The motor of a micro servo drives this gear wheel, the first of a four-stage train. Heights are in mm from the wheel's lower face.

- Motor pinion: brass, 9 teeth, module 0.18, 20 degrees, profile shift +0.45, from −0.2 to 0.75; centre distance 4.95.
- Reduction: 46:9.
- The wheel is carried by a steel pinion pressed in from above. Its end is 2.025 across over ground-down teeth and 0.6 long.
- Below the wheel a bush on the same axis, 2.52 across, ends at −0.05 and a bearing seat at −0.25; above it another wheel starts at 0.95.
- Load: 20 mN m at most, 3,760 rpm, greased.
- Our hobs stop at module 0.3.
- Quantity: 50,000 a year.

Module 0.18 is too fine for our hobs, so the wheel is metal-injection moulded in 16MnCr5, with its gate in the middle, where the bore is drilled later.

It has 46 teeth and measures 8.48 mm over the tips. Its profile shift is −0.45, the opposite of the pinion's, which keeps the centres at 4.95 mm.

At 20 mN m the teeth carry 20 / 4.14 = 4.8 N. On a 0.6 mm face that is little in bending, but the flanks are tightly curved: at the pitch point they press on the brass pinion with √(8.6 × 78,000 / (π × 0.23)) = 960 MPa, from the force in N per mm of face, the pair's joint modulus in MPa and their joint radius in mm. Soft steel lasts at about half of that, so I case-harden the reamed wheel about 0.04 mm deep, which leaves the 0.13 mm tooth tips a tough core, and then plate it with brass. It is baked at about 190 °C before the pinion is pressed in, as hydrogen from the plating could crack the hard bore under the grip. Brass lasts at even less than soft steel, so at 20 mN m the motor pinion is overloaded: its flanks yield and wear, however hard the wheel is. To last at that load the motor needs a pinion of case-hardened steel. With a joint modulus of 113,000 MPa the pressure is then 960 × √(113,000 / 78,000) = 1,160 MPa, which two hardened flanks bear. The 0.6 mm also equals the length of the pinion's end, and lies inside the motor pinion's face at both ends.

The bore is reamed so that it measures 2.0 mm once hardened and plated, and so grips the pinion by 0.025 mm. A 0.1 mm countersink on the upper side leads the pinion in.

The model, in CadQuery:

```python
"""First wheel."""

from math import acos, cos, pi, radians, sin, tan
import cadquery as cq

FAST_THINNING = 0.015


class Gear:
    def __init__(self, module, teeth, shift, topping=0, thinning=FAST_THINNING):
        self.module = module
        self.teeth = teeth
        self.shift = shift
        self.topping = topping
        self.thinning = thinning


FIRST_WHEEL = Gear(0.18, 46, -0.45)
PRESSURE_ANGLE = 20


def tip_d(gear):
    return gear.module * (gear.teeth + 2 * (1 + gear.shift - gear.topping))


MOUTH_LEAD = 0.1
FIRST_FACE = 0.6
FIRST_BORE = 2.0


def toothed(gear):
    """An involute outline with a tooth on +X."""
    m, z, shift, angle = gear.module, gear.teeth, gear.shift, radians(PRESSURE_ANGLE)
    base, root, tip = m * z / 2 * cos(angle), m * (z / 2 - 1.25 + shift), tip_d(gear) / 2
    thick = pi / 2 + 2 * shift * tan(angle) - gear.thinning / m

    def at(r, turn):
        return (r * cos(turn), r * sin(turn))

    def half(r):
        roll = acos(min(base / r, 1))
        return thick / z + tan(angle) - angle - tan(roll) + roll

    low = root + 0.25 * m  # the root is rounded below this
    foot = max(base, low)
    radii = [foot + (tip - foot) * (k / 4) ** 1.5 for k in range(5)]
    pitch = 2 * pi / z
    outline = cq.Workplane("XY").moveTo(*at(low, -half(foot)))
    for middle in (k * pitch for k in range(z)):
        rising = [at(r, middle - half(r)) for r in radii]
        falling = [at(r, middle + half(r)) for r in reversed(radii)]
        if foot > low:
            outline = outline.lineTo(*rising[0])
        outline = (
            outline.spline(rising[1:], includeCurrent=True)
            .threePointArc(at(tip, middle), falling[0])
            .spline(falling[1:], includeCurrent=True)
        )
        if foot > low:
            outline = outline.lineTo(*at(low, middle + half(foot)))
        outline = outline.threePointArc(
            at(root, middle + pitch / 2), at(low, middle + pitch - half(foot))
        )
    return outline.close()


gear = FIRST_WHEEL
face = FIRST_FACE
bore = FIRST_BORE

wheel = (
    toothed(gear)
    .extrude(face)
    .faces(">Z")
    .workplane(origin=(0, 0, face))
    .cskHole(bore, bore + 2 * MOUTH_LEAD, 90)
)

result = wheel
```
